The last gear of a micro servo turns the arm, the angle sensor and the travel stop. Its underside is z = 0 and its axis x = y = 0; +y is neutral.

- Driving pinion: at y = -7, 7 teeth, module 0.5, 25 degrees, shift +0.2, tip diameter 4.65, up to z = 3.7. Reduction 21:7. Its own wheel, radius 5.5, turns 0.25 below us.
- Sensor shaft: 1.5 mm, round to z = 0.95, then with a flat 0.5 from the axis, facing +x at neutral, up to z = 3.4. It must turn without play and carries our weight. The second gear turns loose on it, 0.2 below us.
- Case: bore 6.06 from z = 3.9 to 6.55, outside diameter 7.4. Stop blocks start at z = 3.95, with faces at ±105 degrees from +y; the roof over the lug's track is at z = 5.15, its outer wall at radius 5.85. Travel is 180 degrees.
- Arm: 25-tooth serration, 5.9 over tips, 5.4 at roots, z = 6.95 to 10.25. Its 2.6 screw enters 5.2 deep.

Stall torque 0.306 N m; damp air; 200,000 yearly.

Teeth, journal, serration and stop all carry the full torque, so I make them one moulding in PA6 with 30% glass. Most of these features lie in one mould half, which keeps them true to each other.

The wheel has 21 teeth of module 0.5, 3.7 mm wide, for 306 / 5.25 = 58 N. The journal is 6 mm and has 0.06 of play.

With faces at ±105 degrees, 180 degrees of travel leaves a lug 30 degrees wide. It spans radii 3.8 to 5.7 and overlaps the blocks by 1.0 mm: 64 N on 1.9 mm² is 34 MPa.

The sensor shaft enters a flatted socket, where three crush ribs grip by 0.02 mm and take out the play. Its round mouth carries side load. The screw's 2.2 mm pilot hole stops 1.05 mm above the socket.

A ring-shaped pocket under the wheel avoids a thick lump of plastic. The gate lies under the lug, on +y, so its scar never passes over the driving wheel.

The part in FreeCAD (millimetres):

```python
"""Output gear. Wheel, stop lug, journal and spline in one; the lug lies on +Y at neutral."""

import FreeCAD as App
import Part
from FreeCAD import Vector
from math import acos, cos, degrees, pi, radians, sin, tan

DRAFT = 0.6
FIT, SNUG = 0.05, 0.02  # taper of the gate's dimple a side, and the socket's play on the sensor shaft
INSIDE_R = 0.3
LEAD_IN, FLARE = 0.3, 0.2  # length of a lead-in, and its width a side
DIMPLE_DEPTH = 0.2
DECK_Z = 18.7
PRESSURE_ANGLE, TIP_CLEARANCE, ROOT_ROUND = 25, 0.2, 0.38  # the last two in modules
BACKLASH, PINION_THINNING = 0.05, 0.01  # room for centre error, runout and swelling; the wheel's teeth give the rest of it


class Mesh:
    def __init__(self, module, pinion, wheel, shift, pinion_addendum, wheel_addendum, face, clearance=TIP_CLEARANCE, backlash=BACKLASH):
        self.module = module
        self.pinion = pinion
        self.wheel = wheel
        self.shift = shift
        self.pinion_addendum = pinion_addendum
        self.wheel_addendum = wheel_addendum
        self.face = face
        self.clearance = clearance
        self.backlash = backlash


MESH_1 = Mesh(0.3, 7, 37, 0.4, 1.24, 0.62, 0.7, clearance=0.26, backlash=0.06)  # the motor's pinion can't float, so its wheel leaves more room
MESH_2 = Mesh(0.25, 11, 45, 0.4, 1.33, 0.52, 1.1, clearance=0.3)  # the wheel's tips stay clear of the pinion's rounded roots
MESH_3 = Mesh(0.35, 10, 30, 0.2, 1.2, 0.75, 2, clearance=0.25)
MESH_4 = Mesh(0.5, 7, 21, 0.2, 1.15, 0.68, 3.7)
THRUST_H = 0.2
WHEEL_GAP = 0.25
GATE_RING_R, GATE_SEAT_D = 3.8, 1.3  # outside all thrust faces
GEAR_1_Z = DECK_Z + THRUST_H
GEAR_2_Z = GEAR_1_Z + MESH_1.face + WHEEL_GAP
GEAR_3_Z = GEAR_2_Z + MESH_2.face + WHEEL_GAP
GEAR_4_Z = GEAR_3_Z + MESH_3.face + WHEEL_GAP
SPLINE_TEETH, SPLINE_D, SPLINE_ROOT_D, SPLINE_L = 25, 5.9, 5.4, 3.3  # the arm is a push fit without play
JOURNAL_D = 6
POCKET_D, POCKET_HUB_D, POCKET_DEPTH = 6.4, 3.4, 2.2
SOCKET_DEPTH, SOCKET_ROUND, CRUSH_R, CRUSH_GRIP = 3.4, 1.2, 0.2, 0.02
LUG_R0 = 3.8
LUG_R1 = 5.7
LUG_H = 1.25
LUG_ANGLE = 30
ARM_Z = 30.4
ARM_SCREW_D = 2.6
ARM_PILOT_D = 2.2
ARM_PILOT_L = 5.8
POT_SHAFT_D = 1.5
POT_FLAT = 0.5


def polar(r, angle, z=0):
    return Vector(r * cos(radians(angle)), r * sin(radians(angle)), z)


def drafted_ring(d, hub_d, height, edge_r):
    """The ring raised from z = 0, narrowing by the draft to a rounded end."""
    taper = height * tan(radians(DRAFT))
    ring = Part.makeCone(d / 2, d / 2 - taper, height)
    ring = ring.cut(Part.makeCone(hub_d / 2, hub_d / 2 + taper, height))
    end_edges = [e for e in ring.Edges if e.CenterOfMass.z > height - 0.01]
    return ring.makeFillet(edge_r, end_edges)


def lead_in(d):
    """The mouth of a bore that runs up from z = 0."""
    return Part.makeCone(d / 2 + FLARE, d / 2, LEAD_IN)


def gate_seat(position):
    """Dimple in an underside, round the scar of a pin gate."""
    return Part.makeCone(GATE_SEAT_D / 2, GATE_SEAT_D / 2 - FIT, DIMPLE_DEPTH, position)


def tooth_radii(module, teeth, addendum, mate_addendum, clearance):
    """Root, pitch and tip radius."""
    pitch_r = module * teeth / 2
    return pitch_r - module * (mate_addendum + clearance), pitch_r, pitch_r + module * addendum


def interpolated(points):
    curve = Part.BSplineCurve()
    curve.interpolate(points)
    return curve.toShape()


def gear_outline(module, teeth, shift, radii, thinning):
    """Involute spur teeth with fully rounded roots, and one tooth on +X."""
    root_r, pitch_r, tip_r = radii
    base_r = pitch_r * cos(radians(PRESSURE_ANGLE))
    thickness = module * (pi / 2 + 2 * shift * tan(radians(PRESSURE_ANGLE))) - thinning

    def involute(r):
        angle = acos(min(base_r / r, 1))
        return tan(angle) - angle

    def half(r):
        return degrees(thickness / 2 / pitch_r + involute(pitch_r) - involute(r))

    foot_r = max(base_r, root_r + ROOT_ROUND * module)
    flank = [foot_r + (tip_r - foot_r) * part for part in (0, 0.1, 0.35, 0.65, 1)]
    step = 360 / teeth
    edges = []
    for k in range(teeth):
        at = k * step
        edges.append(interpolated([polar(r, at - half(r)) for r in flank]))
        edges.append(Part.LineSegment(polar(tip_r, at - half(tip_r)), polar(tip_r, at + half(tip_r))).toShape())
        edges.append(interpolated([polar(r, at + half(r)) for r in flank[::-1]]))
        edges.append(Part.Arc(polar(foot_r, at + half(foot_r)), polar(root_r, at + step / 2), polar(foot_r, at + step - half(foot_r))).toShape())
    return Part.Face(Part.Wire(edges))


def wheel_outline(mesh):
    radii = tooth_radii(mesh.module, mesh.wheel, mesh.wheel_addendum, mesh.pinion_addendum, mesh.clearance)
    return gear_outline(mesh.module, mesh.wheel, -mesh.shift, radii, mesh.backlash - PINION_THINNING)


def spline_outline(z):
    """Futaba 25-tooth serration."""
    step = 360 / SPLINE_TEETH
    tooth = [(SPLINE_D, -0.12), (SPLINE_D, 0.12), (SPLINE_ROOT_D, 0.38), (SPLINE_ROOT_D, 0.62)]
    points = [polar(d / 2, (k + part) * step, z) for k in range(SPLINE_TEETH) for d, part in tooth]
    return Part.Face(Part.makePolygon(points + points[:1]))


def sector_outline(r0, r1, start, end):
    middle = (start + end) / 2
    return Part.Face(Part.Wire([
        Part.LineSegment(polar(r0, start), polar(r1, start)).toShape(),
        Part.Arc(polar(r1, start), polar(r1, middle), polar(r1, end)).toShape(),
        Part.LineSegment(polar(r1, end), polar(r0, end)).toShape(),
        Part.Arc(polar(r0, end), polar(r0, middle), polar(r0, start)).toShape(),
    ]))


shoulder = ARM_Z - GEAR_4_Z - 0.1
top = ARM_Z + SPLINE_L - GEAR_4_Z

wheel = wheel_outline(MESH_4).extrude(Vector(0, 0, MESH_4.face))
lug = sector_outline(LUG_R0, LUG_R1, 90 - LUG_ANGLE / 2, 90 + LUG_ANGLE / 2).extrude(Vector(0, 0, MESH_4.face + LUG_H))
journal = Part.makeCylinder(JOURNAL_D / 2, shoulder)
spline = spline_outline(shoulder).extrude(Vector(0, 0, top - shoulder))
spline = spline.common(Part.makeCone(SPLINE_D, SPLINE_ROOT_D / 2 - 0.1, top - shoulder, Vector(0, 0, shoulder)))
gear = wheel.fuse(lug).fuse(journal).fuse(spline).removeSplitter()

gear = gear.cut(drafted_ring(POCKET_D, POCKET_HUB_D, POCKET_DEPTH, 2 * INSIDE_R))
gear = gear.cut(gate_seat(Vector(0, GATE_RING_R, 0)))

# socket: its floor stops on the shaft's end and leaves the second gear free, its round mouth takes
# the side load, and three crush ribs take the play out of its flat
socket = Part.makeCylinder((POT_SHAFT_D + SNUG) / 2, SOCKET_DEPTH)
socket = socket.cut(Part.makeBox(POT_SHAFT_D, 2 * POT_SHAFT_D, SOCKET_DEPTH, Vector(POT_FLAT + SNUG / 2, -POT_SHAFT_D, SOCKET_ROUND)))
stand_off = CRUSH_R - CRUSH_GRIP
for x, y in ((POT_FLAT + stand_off, 2 * CRUSH_R), (POT_FLAT + stand_off, -2 * CRUSH_R), (-POT_SHAFT_D / 2 - stand_off, 0)):
    socket = socket.cut(Part.makeCylinder(CRUSH_R, SOCKET_DEPTH, Vector(x, y, SOCKET_ROUND)))
gear = gear.cut(socket)
gear = gear.cut(lead_in(POT_SHAFT_D + SNUG))

gear = gear.cut(Part.makeCylinder(ARM_PILOT_D / 2, ARM_PILOT_L, Vector(0, 0, top - ARM_PILOT_L)))
gear = gear.cut(Part.makeCone(ARM_PILOT_D / 2, ARM_SCREW_D / 2 + 0.05, 0.4, Vector(0, 0, top - 0.4)))

result = gear.removeSplitter()
Part.show(result)
```
